For full motion, a six-axis motion platform stands on three feet, each between a steel corner pad and a concrete floor. All positions are from the foot's vertical axis. The pad has four M6 threads, 14 mm deep, on a 58 mm square, and the M6 × 16 screws already in the machine are to be used; four M12 floor anchors stand on a 110 mm square, and a spanner must reach their nuts from the side. A foot bears up to 5 kN down, 2.3 kN up and 2.5 kN sideways at the pad. When not in use it hangs under a deck 102 mm above the floor, on two M5 × 12 screws at opposite corners of the 58 mm square, and must clear the floor by 20 mm. We need 300 a year, for indoor use.

The foot must pass load straight down, yet leave the anchor nuts open. I mill it in one piece from 6061-T6: a 75 mm square column on a 140 mm sole, 70 mm high, so it hangs 32 mm clear of the floor.

The pad screws sit in 11 mm bores from below, with 7 mm left under their heads. An M6 × 16 then engages 9 mm of thread. The bores leave 3 mm of wall at the column's sides.

The anchors stand 17.5 mm outside the column, which gives nut and spanner room above the 3 mm fillet. One anchor is pulled with 2,500 × 70 / (2 × 110) + 2,300 / 4 = 1.4 kN before prying. Two of them bend the 14 mm sole at the column's face with 48 N m, or about 10 MPa. A 44 mm bore through the middle takes out 0.3 kg.

CAD program (build123d, mm):

```python
"""Anchor foot. Bolts under a corner pad in place of the castor on which the machine is rolled about, with the castor's screws, so that the legs' load goes straight down to the floor.
A spanner reaches the anchors' nuts from the side. Its sole lies at z = 0."""

from build123d import *

CLEAR = {4: 4.5, 5: 5.5, 6: 6.6, 8: 9, 10: 11, 12: 13.5}
M6_BORE_D = 11
CASTOR_HOLES = 58
ANCHOR_H, ANCHOR_W, ANCHOR_R, ANCHOR_BORE, ANCHOR_GRIP = 70, 75, 8, 44, 7     # the column of a foot that takes a castor's place
SOLE_W, SOLE_T, SOLE_R, SOLE_FILLET, ANCHOR_SQUARE = 140, 14, 10, 3, 110      # its sole, for four M12 floor anchors
UNDER_Z = (Align.CENTER, Align.CENTER, Align.MAX)
FLIP = Rot(180, 0, 0)
CASTOR_SCREWS, ANCHOR_HOLES = ([(x * pitch / 2, y * pitch / 2) for x in (-1, 1) for y in (-1, 1)] for pitch in (CASTOR_HOLES, ANCHOR_SQUARE))


def hole(d, depth):
    """A flat-bottomed hole down from each current location."""
    Cylinder(d / 2, depth, align=UNDER_Z, mode=Mode.SUBTRACT)


with BuildPart() as foot:
    with BuildSketch():
        RectangleRounded(SOLE_W, SOLE_W, SOLE_R)
    extrude(amount=SOLE_T)
    with BuildSketch(Plane.XY.offset(SOLE_T)):
        RectangleRounded(ANCHOR_W, ANCHOR_W, ANCHOR_R)
    extrude(amount=ANCHOR_H - SOLE_T)
    fillet(foot.faces().filter_by(Plane.XY).sort_by(Axis.Z)[1].inner_wires()[0].edges(), SOLE_FILLET)
    with Locations(FLIP):
        hole(ANCHOR_BORE, ANCHOR_H)
        with Locations(*CASTOR_SCREWS):
            hole(CLEAR[6], ANCHOR_H)
            hole(M6_BORE_D, ANCHOR_H - ANCHOR_GRIP)
        with Locations(*ANCHOR_HOLES):
            hole(CLEAR[12], SOLE_T)

result = foot.part
```
